Below each forearm of a console hangs a hand that stores coiled leads. Two of these pieces, one in front and one behind, form a hand; with two hands to a console, 8,000 pieces are needed a year.

Datum: middle of the forearm's lower face, z up, mm.

- The forearm's end is 64 × 63, with a 26.3 square hole through a wall 2.5 thick and free room above it. The forearm itself closes from left and right.
- The hand must neither turn nor drop.
- A coil about 45 thick, which squeezes to 30, is pushed in from below and must stay in.
- The console's side stands 38 from the hand's axis from z −80 down.
- Lasting load 10 N; misuse 100 N at the coil in any direction.
- No sharp edges: people hold it, and it is wiped with disinfectant.

I make front and back the same, so one ABS moulding does for all four places. Turned half round, each half's 2.8 mm pin enters the other's socket, and the joint is bonded.

The hand is a C, 94 mm wide and 93 mm tall, and each half is 33 mm deep with 2.2 mm walls and rounded rims at its front face. Cut plain, the mouth's lower edges would be as sharp as 65°, and the front edges of the mouth and of the hand's top would be square. That would miss the need for no sharp edges, so all of these have a radius of 1 mm. The other edges of mouth and top are blunter than 110° and stay plain. The hole is 58 × 64 mm, enough for the coil. Its mouth below is 34 mm wide: the coil squeezes through and then springs wider than the gap. A low rib, 16 mm wide over both halves, runs round the grip at the joint.

On top stands a square stem, 26 mm wide, that keys in the forearm's hole. Above the wall it widens to 34 mm, so it laps the wall by nearly 4 mm on every side and cannot drop out. No screw is needed there. Misuse bends the stem by about 100 N × 53 mm = 5.3 N m, which has to be tested on bonded samples.

CAD program (CadQuery, mm):

```python
"""Hand half."""

import math
import cadquery as cq

DRAFT = 1
PAST = 6  # a half body is lofted this far past its parting plane
SEAM = 0.2  # the hand's top lies at least twice this below the forearm
LIP_H = 3
CORE_DRAFT = 0.55
HAND_HALF, HAND_TALL, HAND_Z, HAND_DEEP = 47, 56, -42, 33
GRIP_HALF, GRIP_TALL, GRIP_Z, MOUTH_W = 29, 32, -53, 34
GRIP_RIB, HAND_SEAM = (16, 0.9), (0.6, 0.4)  # width and height of the rib round the grip; width and depth of the line that continues the forearm's seam
HAND_WALL, HAND_PIN = 2.2, (29, -23)  # the halves' locating pin, x and z
STEM, STEM_FLANGE, STEM_L = 26, 34, 3.3  # square, so that it keys the hand
EDGE_R, EDGE_IN = 1, 0.95  # radius of the edges of mouth and top, and how far its centre lies in from both faces: a little less, for a clean cut


def tan(degrees):
    return math.tan(math.radians(degrees))


def block(x, y, z):
    """A box between two values on each axis."""
    x, y, z = sorted(x), sorted(y), sorted(z)
    return cq.Workplane("XY", origin=(x[0], y[0], z[0])).box(x[1] - x[0], y[1] - y[0], z[1] - z[0], centered=False)


ALL = (-1300, 1300)


def rod(at, way, d, length, taper=0.0):
    """A round post from a point along a direction; it widens by the taper."""
    at, way = cq.Vector(*at), cq.Vector(*way)
    if taper:
        post = cq.Solid.makeCone(d / 2, d / 2 + length * tan(taper), length, at, way)
    else:
        post = cq.Solid.makeCylinder(d / 2, length, at, way)
    return cq.Workplane(obj=post)


def facing(y):
    """A plane that faces the viewer at that y; its axes are x and z."""
    return cq.Workplane("XZ", origin=(0, y, 0))


def through(*wires):
    """A ruled solid through flat outlines."""
    return cq.Workplane(obj=cq.Solid.makeLoft(list(wires), True))


def ellipse(y, z, a, b):
    return facing(y).moveTo(0, z).ellipse(b, a, rotation_angle=90).val()


def outside_rows(depth):
    """y, and how far the outside has shrunk there."""
    face, edge = depth - HAND_DEEP, 1 - depth / 6
    return [(PAST, -0.15), (face + 14, 0.5), (face + 5 * edge, 1.6), (face + 1.5 * edge, 3.2), (face, 5.5)]


def hand_body(depth):
    """The front half of the C, hanging from the wrist."""
    def drafted(rows, z, a, b, way):
        return through(*(ellipse(y, z, a - way * (shrink + depth), b - way * (shrink + depth)) for y, shrink in rows))

    face, outside = depth - HAND_DEEP, outside_rows(depth)
    wide, high = GRIP_RIB
    grip = [(PAST + 1, -0.15 - high), (-wide / 2, 0.15 - high), (-wide / 2 - high, 0.2), (face + 2, 0.7), (face - 1, 3)]
    openings = (
        facing(PAST + 1)
        .moveTo(0, GRIP_Z - GRIP_TALL)
        .rect(MOUTH_W + 2 * depth, 2 * GRIP_TALL)
        .moveTo(0, HAND_TALL / 2 - depth - 2 * SEAM)
        .rect(2 * HAND_HALF, HAND_TALL)
        .extrude(HAND_DEEP + 2 * PAST, taper=-DRAFT)
    )
    return (
        drafted(outside, HAND_Z, HAND_HALF, HAND_TALL, 1)
        .cut(drafted(grip, GRIP_Z, GRIP_HALF, GRIP_TALL, -1))
        .cut(openings)
    )


def lip_round():
    """What rounds the mouth's lower edge on the right. It follows the outside, and runs on past the front face."""
    def section(y, shrink):
        a, b = HAND_HALF - shrink - EDGE_IN, HAND_TALL - shrink - EDGE_IN
        x = MOUTH_W / 2 + (PAST + 1 - y) * tan(DRAFT) + EDGE_IN
        z = HAND_Z - b * math.sqrt(1 - (x / a) ** 2)
        start, middle, end, tip = [(x + r * math.cos(math.radians(turn)), z + r * math.sin(math.radians(turn)))
                                   for r, turn in ((EDGE_R, 180), (EDGE_R, 240), (EDGE_R, 300), (3 * EDGE_R, 240))]
        return facing(y).moveTo(*start).threePointArc(middle, end).lineTo(*tip).close().val()

    rows = outside_rows(0)
    rows[-1] = tuple(2 * v - u for u, v in zip(*rows[-2:]))
    return through(*(section(*row) for row in rows))


def front_rounds():
    """What rounds the front edges of the top and of the mouth."""
    y, draft = EDGE_IN - HAND_DEEP, (PAST + 1 + HAND_DEEP) * tan(DRAFT)
    x, z = MOUTH_W / 2 + draft + EDGE_IN, -2 * SEAM - draft - EDGE_IN
    top = block((-HAND_HALF, HAND_HALF), (-HAND_DEEP - 1, y), (z, 1)).cut(rod((-HAND_TALL, y, z), (1, 0, 0), 2 * EDGE_R, 2 * HAND_TALL))
    mouth = block((-x, x), (-HAND_DEEP - 1, y), (GRIP_Z - HAND_TALL, GRIP_Z))
    for s in (-1, 1):
        mouth = mouth.cut(rod((s * x, y, 0), (0, 0, -1), 2 * EDGE_R, 3 * HAND_TALL))
    return top, mouth


def hand_half():
    def square(size, low, high, draft=CORE_DRAFT):
        outline = cq.Sketch().rect(size, high - low).vertices().fillet(0.6)
        return cq.Workplane("XZ", origin=(0, 0, (low + high) / 2)).placeSketch(outline).extrude(size / 2, taper=draft)

    x, z = HAND_PIN
    lip = lip_round()
    top, mouth = front_rounds()
    outside = (
        hand_body(0)
        .intersect(block(ALL, (-100, 0), ALL))
        .cut(lip)
        .cut(lip.mirror("YZ"))
        .cut(top)
        .cut(mouth)
        .union(square(STEM, -2, STEM_L + 1))
        .union(square(STEM_FLANGE, STEM_L - 0.3, STEM_L + HAND_WALL))
        .union(rod((x, 0, z), (0, 1, 0), 2.8, LIP_H))
    )
    socket = rod((-x, 0, z), (0, -1, 0), 6, HAND_DEEP, CORE_DRAFT).cut(rod((-x, 0, z), (0, -1, 0), 3, HAND_DEEP, -CORE_DRAFT))
    room = (
        hand_body(HAND_WALL)
        .cut(rod((x, 0, z), (0, -1, 0), 3.4, HAND_DEEP, CORE_DRAFT))
        .cut(rod((x, 0, z), (0, 1, 0), 2.8, LIP_H))
        .cut(socket)
        .union(square(STEM - 2 * HAND_WALL, -6, STEM_L + 2 * HAND_WALL))
        .union(block((HAND_WALL - STEM / 2, STEM / 2 - HAND_WALL), (0, 1), (-6, STEM_L + 2 * HAND_WALL)))
    )
    wide, deep = HAND_SEAM
    seam = block((-wide / 2, wide / 2), (-HAND_DEEP - 1, deep - HAND_DEEP), (GRIP_Z, 0))
    return outside.cut(room).cut(seam)


result = hand_half()
```
